Each leg of a tripod easel has a foot section that slides in an open groove. This part bridges the groove near the leg's end and keeps the section from dropping out while its clamp is slack.

The leg is 27 mm square, with sharp edges on one of the three. Its groove is 14.5 mm wide; the sliding section lies 0.5 mm below the leg's face. On each side, a 2.2 mm pan-head screw enters the wood 7 mm below that face.

On one leg, bars close against both sides. They have reliefs 3.5 mm deep and 14 mm long along the leg, over their full height. Band and screw heads, which are 1.8 mm high, must fit in them.

The clamp carries the standing load. Handling with it slack, 5 N at the foot, levers up to about 60 N here. Three per easel make 12,000 a year, used outdoors.

Only 3.5 mm is free beside the leg, and the screw heads take 1.8 of it, so the band must be thin. A U of 1 mm DC01 steel, 8 mm wide, fits with 0.7 mm to spare. It is blanked, bent and brass-plated, which suits 12,000 a year.

Its bridge stands 0.5 mm above the leg's face. The inside bend radius is also 0.5 mm, so the bends clear the leg's sharp edges, and the sliding section has 1 mm of air under the bridge.

The sides reach 12 mm down the leg, with 2.5 mm holes for the screws and rounded lower corners.

With 60 N on the bridge, bending comes to about 120 MPa, within the steel's yield. The full standing load with the nut left slack would bend the band; carrying that is the clamp's job.

The model, in FreeCAD:

```python
"""Leg band."""

import FreeCAD as App
import Part
from FreeCAD import Vector

PLAY = 0.5
SMALL_HOLE = 2.5
LEG = 27
BAND_T = 1
BAND_W = 8
BAND_DROP = 13
BAND_SCREW = 8

X = Vector(1, 0, 0)
Y = Vector(0, 1, 0)


def edges_at(shape, direction, z):
    """Straight edges along direction at height z."""
    return [
        e
        for e in shape.Edges
        if abs(e.CenterOfMass.z - z) < 1e-4
        and abs(e.tangentAt(e.FirstParameter).dot(direction)) > 0.999
    ]


# the leg's top at z = 0
bottom = BAND_T - BAND_DROP
leg = Part.makeBox(
    BAND_W, LEG, BAND_DROP - BAND_T + PLAY, Vector(-BAND_W / 2, -LEG / 2, bottom)
)
leg = leg.makeFillet(PLAY, edges_at(leg, X, PLAY))
screw_holes = Part.makeCylinder(
    SMALL_HOLE / 2, 2 * LEG, Vector(0, -LEG, BAND_T - BAND_SCREW), Y
)

band = Part.makeBox(
    BAND_W,
    LEG + 2 * BAND_T,
    BAND_DROP + PLAY,
    Vector(-BAND_W / 2, -LEG / 2 - BAND_T, bottom),
)
band = band.makeFillet(PLAY + BAND_T, edges_at(band, X, PLAY + BAND_T))
band = band.makeFillet(BAND_T, edges_at(band, Y, bottom))

result = band.cut(leg).cut(screw_holes)
Part.show(result)
```
